This closes the encoder end of a servo motor to IP55. Origin: motor axis at the cover's rim, z rearward, y toward the cable.
- Bracket: 40 mm square, relieved at two opposite corners where a 3 mm key passes to screws at (16.3, 16.3) and (-16.3, -16.3). Its rear face lies at z 3.5. Two tie screws are sunk in it at (-16.3, 16.3) and (16.3, -16.3). A platform on it, 1 mm high, keeps 1.9 mm inside the bracket's edge and passes inside all screws. A 1.5 mm gasket, stretched round the platform, wants 20% squeeze.
- M3 threads in that face at (-17, 10.7) and (17, -10.7), for 40 mm screws.
- Board, plug and wire loop inside reach z 36.
- A 7.3 mm cable leaves toward +y, held by a clamp 22.1 mm wide and 6.8 mm thick, flush with the rear, with 2.5 mm tapping screws at (±7.1, 23.4). The cable's plug, 10.2 mm wide and 3.7 mm thick, and its shield's ring lug, 4.2 mm wide, are already fitted and must pass through. A rubber grommet under the clamp, squeezed to 9.7 mm across between y 16.6 and 26.7, seals the cable; its foot, 12.6 mm wide, shuts the way that the plug came through.
- Room: 48 mm square, 54 mm long; cable exit up to y 40.
- About 95 °C at the rim. 60,000 a year.

PBT-GF30 V0, injection moulded, stands the heat and forms pocket, screw seats and cable boss in one piece.

The section is 1 mm larger than the bracket all round, so the rim overlaps it by 3.5 mm. A ledge inside lands on the bracket's rear face. The groove within it is 1.2 mm deep, so the 1.5 mm gasket is squeezed 20% however hard the screws are pulled. The relieved corners stay 2.7 mm from the key's axis.

The wires need 36 mm; with some air behind them and a 2 mm end wall, that gives 41 mm in length. The M3 screws sit in side notches with seats at 37 mm, outside the sealed room.

A raised band, 24 mm wide, runs down the rear face and ends in the cable boss at 28.7 mm. Under the clamp an 11 mm wide hatch passes the plug; the grommet's foot then shuts it, and laps it by 0.8 mm on each side. Core and cavity shut on each other there; a slide from above forms the boss's front. Upright faces have 0.6° of draft.

The model, in CadQuery:

```python
"""Cover."""

from math import copysign, cos, radians, tan
import cadquery as cq

SIDE = 40
MOUNT_PCD = 46
LENGTH = 96.5
CORNER = MOUNT_PCD / 2 * cos(radians(45))
BODY_R, EDGE_R = 1.5, 0.5
RELIEF_R, RELIEF_SLOPE = 3.7, 27  # room for the M4 heads and their key
DRAFT = 0.6
CAST_DRAFT = 1.5
RIM_AT = 55.5
BACK_AT = 59
PLATFORM_INSET = 1.9
COVER_GROW, COVER_R, COVER_EDGE_R, COVER_ROUND = 1, 2.2, 1.1, 0.6
COVER_L = LENGTH - RIM_AT
END_WALL = 2
BAND_W, BAND_STEP, BAND_BLEND = 24, 2.2, 0.8
KNEE_Y, KNEE_SLOPE, KNEE_R = -6, 8, 40
BOSS_TOP, BOSS_L, BOSS_SLOPE = 28.7, 15, 22
COVER_SCREWS = [(-17, 10.7), (17, -10.7)]
NOTCH_R, SEAT_Z, COVER_HOLE_D = 3.7, 37, 3.4
STOP_R, BAY_SLOPE, SEAT_PAD_R, CORNER_WALL = 2.3, 17, 6, 1
GASKET_GAP = 1.2
GROOVE_W = 1.7
CABLE_HOLE_D = 7.6
CLAMP_T, CLAMP_W, CLAMP_LOW, CLAMP_HIGH, CLAMP_TONGUE, CLAMP_PLAY = 6.8, 22.1, 16.6, 27.7, 8.6, 0.1
CLAMP_SCREWS = [(-7.1, 23.4), (7.1, 23.4)]
CLAMP_PILOT_D = 2
CLAMP_PILOT_L = 8.4
SADDLE_D, SADDLE_TOP = 9.7, 26.7
BOSS_CORES, BOSS_CORE_L = [((0, 21.5), 6.6, 3.6), ((-8.2, 20.1), 4.2, 1.6), ((8.2, 20.1), 4.2, 1.6)], 8.8  # middle, wide, high
HATCH_W, HATCH_L = 11, 4.2  # under the clamp: passes the board's plug and the shield's lug
CABLE_Z = COVER_L - CLAMP_T
AXIS_Z = SIDE / 2 + COVER_GROW


def slope(angle):
    return tan(radians(angle))


def level(z):
    return cq.Workplane("XY", origin=(0, 0, z))


def rounded(points, radii):
    """A polygon with a radius of its own at each corner."""
    face = cq.Face.makeFromWires(cq.Wire.makePolygon([cq.Vector(*p) for p in points], close=True))
    for point, radius in zip(points, radii):
        if radius:
            corner = min(face.Vertices(), key=lambda v: (v.Center() - cq.Vector(*point)).Length)
            face = face.fillet2D(radius, [corner])
    return face


def rectangle(width, low, high, x=0.0, radius=0.0):
    """A rectangle about x, from low to high in y."""
    half = width / 2
    return rounded([(x - half, low), (x + half, low), (x + half, high), (x - half, high)], [radius] * 4)


def prism(section, z, height, draft=0.0):
    """A section at z, extruded upward."""
    solid = cq.Solid.extrudeLinear(section, cq.Vector(0, 0, height), draft)
    return cq.Workplane(obj=solid.translate(cq.Vector(0, 0, z)))


def drafted(section, z, height, draft):
    """A section at z, drawn up or down (height < 0) to its own offset, so that sharp corners stay sharp."""
    start = section.outerWire()
    end = start.offset2D(-abs(height) * slope(draft), "intersection")[0].translate(cq.Vector(0, 0, height))
    return cq.Workplane(obj=cq.Solid.makeLoft([start, end], True).translate(cq.Vector(0, 0, z)))


def ramp(x, radius):
    """The height at x of a relief's sloping face, which passes the mounting hole at that radius."""
    return CORNER - radius / cos(radians(RELIEF_SLOPE)) - (x - CORNER) * slope(RELIEF_SLOPE)


def outline(grow=0.0, corner=BODY_R, edge=EDGE_R):
    """The motor's section: a square, relieved behind the two mounting holes."""
    half, radius = SIDE / 2 + grow, RELIEF_R - grow
    wall = CORNER - radius
    points = [(half, -half), (half, ramp(half, radius)), (wall, ramp(wall, radius)), (wall, half)]
    return rounded(points + [(-x, -y) for x, y in points], [corner, edge, radius, edge] * 2)


def chamber(grow=0.0):
    """The edge of the rear bracket's platform and of the sealed room over it; it passes inside the cover screws and the tie screws."""
    half, radius, bay = SIDE / 2 - PLATFORM_INSET + grow, RELIEF_R + PLATFORM_INSET - grow, STOP_R + GROOVE_W - grow
    wall, top = CORNER - radius, COVER_SCREWS[1][1] + bay
    points = [(slant(-half, bay), -half), (slant(top, bay), top), (half, top), (half, ramp(half, radius)), (wall, ramp(wall, radius)), (wall, half)]
    corner = 0.8 + grow
    return rounded(points + [(-x, -y) for x, y in points], [corner, bay, corner, corner, radius, corner] * 2)


def slant(y, radius):
    """The x at y of a line that passes a cover screw at that radius and leans round the tie screw beside it."""
    screw_x, screw_y = COVER_SCREWS[1]
    return screw_x - radius / cos(radians(BAY_SLOPE)) + (y - screw_y) * slope(BAY_SLOPE)


def screw_bay(x, y, radius, z, height, draft):
    """A U round a cover screw, open toward the side, which widens upward."""
    end = radius + height * slope(draft)
    return (
        level(z)
        .center(x + copysign(SIDE / 4, x), y)
        .slot2D(SIDE / 2 + 2 * radius, 2 * radius)
        .workplane(offset=height)
        .slot2D(SIDE / 2 + 2 * end, 2 * end)
        .loft(ruled=True)
    )


def behind(z, x=-SIDE, length=2 * SIDE):
    """All that lies behind a rear face at z, which slopes forward below its knee; from x on, over a length."""
    points = [(-SIDE, z - (SIDE + KNEE_Y) * slope(KNEE_SLOPE)), (KNEE_Y, z), (SIDE, z), (SIDE, 2 * COVER_L), (-SIDE, 2 * COVER_L)]
    side_view = rounded(points, (0, KNEE_R)).moved(cq.Plane.named("YZ", (x, 0, 0)).location)
    return cq.Workplane(obj=cq.Solid.extrudeLinear(side_view, cq.Vector(length, 0, 0), 0))


def round_rear(part, radius):
    """Rounds the edge all round the rear face, but not the lines across it."""
    ends = [f for f in part.faces().vals() if f.normalAt().z > 0.9]
    edges = [e for f in ends for e in f.Edges() if sum(any(e.isSame(o) for o in g.Edges()) for g in ends) == 1]
    return part.newObject(edges).fillet(radius)


def cover_shell():
    part = prism(outline(COVER_GROW, COVER_R, COVER_EDGE_R), 0, COVER_L, DRAFT).cut(behind(COVER_L - BAND_STEP))
    return round_rear(part, COVER_ROUND)


def cover_band():
    """The raised band down the rear face, which ends in the cable boss."""
    start = COVER_L - BOSS_L - (BOSS_TOP - AXIS_Z + 2) * slope(BOSS_SLOPE)
    grow, low = (COVER_L - start) * slope(DRAFT), start * slope(DRAFT) - AXIS_Z + 0.05
    part = prism(rectangle(BAND_W + 2 * grow, low, BOSS_TOP + grow, radius=1.1), start, COVER_L - start + 1, DRAFT)
    part = round_rear(part.cut(behind(COVER_L)), COVER_ROUND - 0.2)
    under = (
        cq.Workplane("YZ")
        .polyline([(AXIS_Z - 2, start), (BOSS_TOP + 2, start), (BOSS_TOP + 2, COVER_L - BOSS_L + 2 * slope(BOSS_SLOPE))])
        .close()
        .extrude(SIDE, both=True)
    )
    part = part.cut(under)
    brow = part.faces().filter(lambda f: f.normalAt().z < -0.5).sort(lambda f: f.Center().y)[-1]
    return brow.edges().filter(lambda e: e.Center().y > AXIS_Z).fillet(COVER_ROUND)


def upright(y):
    """A plane square to the encoder cable, at height y, in the cover."""
    return cq.Workplane(cq.Plane(origin=(0, y, CABLE_Z), xDir=(1, 0, 0), normal=(0, 1, 0)))


def cover_room():
    """The inside of the cover"""
    stop = BACK_AT - RIM_AT
    floor = CLAMP_LOW - CLAMP_PLAY - END_WALL
    part = prism(chamber(), 0, COVER_L - 1, DRAFT).cut(behind(COVER_L - END_WALL))
    for side in (1, -1):
        part = part.cut(behind(COVER_L - BAND_STEP - END_WALL, side * (BAND_W / 2 - END_WALL), side * SIDE))
    for x, y in COVER_SCREWS:
        part = part.cut(screw_bay(x, y, SEAT_PAD_R, SEAT_Z - END_WALL, 2 * CLAMP_T, DRAFT))
    part = part.cut(drafted(rectangle(CLAMP_W + 2 * END_WALL, floor, floor + CLAMP_T), CABLE_Z - END_WALL, 2 * CLAMP_T, -DRAFT))
    saddle = rectangle(SADDLE_D + 2 * END_WALL, floor + 0.1, floor + 0.1 + CLAMP_T)
    part = part.cut(drafted(saddle, CABLE_Z - SADDLE_D / 2 - END_WALL, CLAMP_T, -2 * DRAFT))
    part = part.union(prism(outline(), 0, stop, CAST_DRAFT))
    part = part.union(prism(chamber(GROOVE_W), stop, GASKET_GAP))
    edge, top = SIDE / 2 - CORNER_WALL, COVER_SCREWS[1][1] - STOP_R - CORNER_WALL
    core = [(edge, -edge), (edge, top), *[(slant(y, STOP_R - CORNER_WALL), y) for y in (top, -edge)]]
    for side in (1, -1):  # the two full corners are cored out
        section = rounded([(side * x, side * y) for x, y in core], [0.6] * 4)
        part = part.union(prism(section, stop, SEAT_Z - END_WALL - stop, DRAFT))
    hatch = rectangle(HATCH_W, CLAMP_LOW - 2 * END_WALL, CLAMP_LOW)
    part = part.union(drafted(hatch, CABLE_Z + HATCH_L, -COVER_L / 2, -DRAFT))
    for x, y in COVER_SCREWS:
        hole = cq.Solid.makeCone(
            COVER_HOLE_D / 2 + (SEAT_Z - stop) * slope(DRAFT), COVER_HOLE_D / 2, SEAT_Z - stop, cq.Vector(x, y, stop)
        )
        part = part.union(cq.Workplane(obj=hole))
    return part


def clamp_section(play):
    half, tongue = CLAMP_W / 2 + play, CLAMP_TONGUE / 2 + play
    right = [(half, CLAMP_LOW - play), (half, CLAMP_HIGH + play), (tongue, CLAMP_HIGH + play), (tongue, BOSS_TOP + 10 * play)]
    return rounded(right + [(-x, y) for x, y in reversed(right)], [0.4, 0.4, 0, 0, 0, 0, 0.4, 0.4])


def cover_recesses():
    """The pocket for clamp and grommet, its pilot holes, the cores that hollow the boss, and the notches for the cover screws."""
    low = CLAMP_LOW - CLAMP_PLAY + CLAMP_T * slope(DRAFT)
    part = drafted(clamp_section(CLAMP_PLAY), COVER_L, -CLAMP_T, DRAFT)
    saddle = drafted(rectangle(SADDLE_D, low, SADDLE_TOP), CABLE_Z, -SADDLE_D / 2, DRAFT)
    part = part.union(saddle.intersect(upright(0).circle(SADDLE_D / 2 - 0.01).extrude(SIDE)))
    part = part.union(upright(SADDLE_TOP - 1).circle(CABLE_HOLE_D / 2).extrude(SIDE / 4))
    for x, y in CLAMP_SCREWS:
        pilot = cq.Solid.makeCone(
            CLAMP_PILOT_D / 2 - CLAMP_PILOT_L * slope(DRAFT),
            CLAMP_PILOT_D / 2,
            CLAMP_PILOT_L,
            cq.Vector(x, y, CABLE_Z - CLAMP_PILOT_L),
        )
        part = part.union(cq.Workplane(obj=pilot))
    for (x, y), wide, high in BOSS_CORES:
        part = part.union(drafted(rectangle(wide, y - high / 2, y + high / 2, x, 0.6), CABLE_Z, -BOSS_CORE_L, DRAFT))
    for x, y in COVER_SCREWS:
        part = part.union(screw_bay(x, y, NOTCH_R, SEAT_Z, COVER_L - SEAT_Z, 2 * DRAFT))
    return part


def make_cover():
    shell, band = cover_shell(), cover_band()

    def where_they_meet(edge):
        middle = cq.Vertex.makeVertex(*edge.positionAt(0.5).toTuple())
        return all(middle.distance(body.val()) < 1e-3 for body in (shell, band))

    part = shell.union(band).edges().filter(where_they_meet).fillet(BAND_BLEND)
    for room in (cover_room(), cover_recesses()):
        part = part.cut(room)
    return part


result = make_cover()
```
